Behind the plastic charging port of a mobile robot something must take the push of the dock, up to 320 N forward, centred 27 mm above the frame's deck. The port's back stands flush with the deck's rear edge, and its floor, 84 x 28 mm, needs support all over; two live stems in 13 mm plastic bosses pass through at that height, 24 mm to each side, and the port's upper M4 screws sit 64 mm above the deck, 35 mm to each side. The deck offers two M6 threads, 82 mm apart and 21 mm ahead of its edge, with 55 mm free ahead of the edge; 3,000 a year are wanted for indoor use.

A flat face at right angles to a deck is an angle of sheet. I take 4 mm mild steel, laser cut, bent once and zinc plated.

The push bends it with 320 N x 27 mm = 8.6 N m. At the line of the M6 holes 86 mm of width remain, which gives about 38 MPa, so it stays straight even if the robot keeps driving against the dock. Four millimetres also give the M4 screws enough thread, so the port needs no loose nuts.

The upright is 100 mm wide and 73 mm high, which backs the whole floor of the port and reaches past the upper screws. The foot is 42 mm long. Two 22 mm holes let the bosses through with about 4 mm of air between plastic and steel, so the live stems stay well away. The M6 holes are 7 mm, which lets the bracket be set flush with the deck's edge before it is tightened.

CAD program (OpenSCAD, mm):

```openscad
// Port bracket. The whole floor of the port's funnel lies on it.
//
// X points forward, Y to the left, Z up. The origin is the robot's, on the floor:
// the deck's top is at Z = 156, its rear edge at X = -372.

$fn = 96;
eps = 0.01;

PORT_Z = 183;
CONTACT_Y = 24;
PORT_SCREW = [35, 37];  // aside and up from the port's middle
PORT_TAB = [45, 46];
BRACKET_T = 4;
BRACKET_HALF = 50;
BRACKET_TOE = -330;
BRACKET_BOLT = [-351, 41];
BRACKET_EYE = 22;
DECK = 156;
FRAME_END = -372;

BRACKET_TOP = PORT_Z + PORT_TAB[1];
BRACKET_HOLE = 7;

// Each child on the left and on the right.
module both() {
    for (side = [0, 1]) mirror([0, side, 0]) children();
}

// An upright cylinder to cut from a piece.
module bore(point, diameter, z0, z1) {
    translate([point[0], point[1], z0 - eps])
        cylinder(d = diameter, h = z1 - z0 + 2 * eps);
}

// What a fillet takes from an upright edge, with its axis at the point.
module corner(point, radius, z0, z1) {
    translate([point[0], point[1], z0 - eps])
        linear_extrude(z1 - z0 + 2 * eps)
            difference() {
                square(radius + eps);
                circle(radius);
            }
}

// A sketch in X and Z, drawn out from y0 to y1.
module across(y0, y1) {
    translate([0, y1, 0]) rotate([90, 0, 0]) linear_extrude(y1 - y0) children();
}

// A frame on the rear wall: X to the left, Y up, Z forward.
module rear() {
    translate([FRAME_END, 0, 0]) rotate([90, 0, 90]) children();
}

function arc(x, y, radius, from, to, steps = $fn / 4) =
    [for (i = [0 : steps])
        let (a = from + (to - from) * i / steps)
        [x + radius * cos(a), y + radius * sin(a)]];

// A sheet that is bent up at the rear, in X and Z, from its heel.
module angle_section(x, z, toe, top, thickness, radius) {
    outer = radius + thickness;
    polygon(concat(
        arc(x + outer, z + outer, outer, 180, 270),
        [[toe, z], [toe, z + thickness]],
        arc(x + outer, z + outer, radius, 270, 180),
        [[x + thickness, top], [x, top]]
    ));
}

difference() {
    across(-BRACKET_HALF, BRACKET_HALF)
        angle_section(FRAME_END, DECK, BRACKET_TOE, BRACKET_TOP, BRACKET_T, BRACKET_T);

    both() {
        // rounded corners at the top and at the toe
        rear() corner([BRACKET_HALF - BRACKET_T, BRACKET_TOP - BRACKET_T], BRACKET_T, 0, BRACKET_T);
        corner([BRACKET_TOE - BRACKET_T, BRACKET_HALF - BRACKET_T], BRACKET_T, DECK, DECK + BRACKET_T);

        // bolts to the deck
        bore(BRACKET_BOLT, BRACKET_HOLE, DECK, DECK + BRACKET_T);

        // eyes for the contacts, and the port's top screws
        rear() {
            bore([CONTACT_Y, PORT_Z], BRACKET_EYE, 0, BRACKET_T);
            bore([PORT_SCREW[0], PORT_Z + PORT_SCREW[1]], 4, 0, BRACKET_T);
        }
    }
}
```
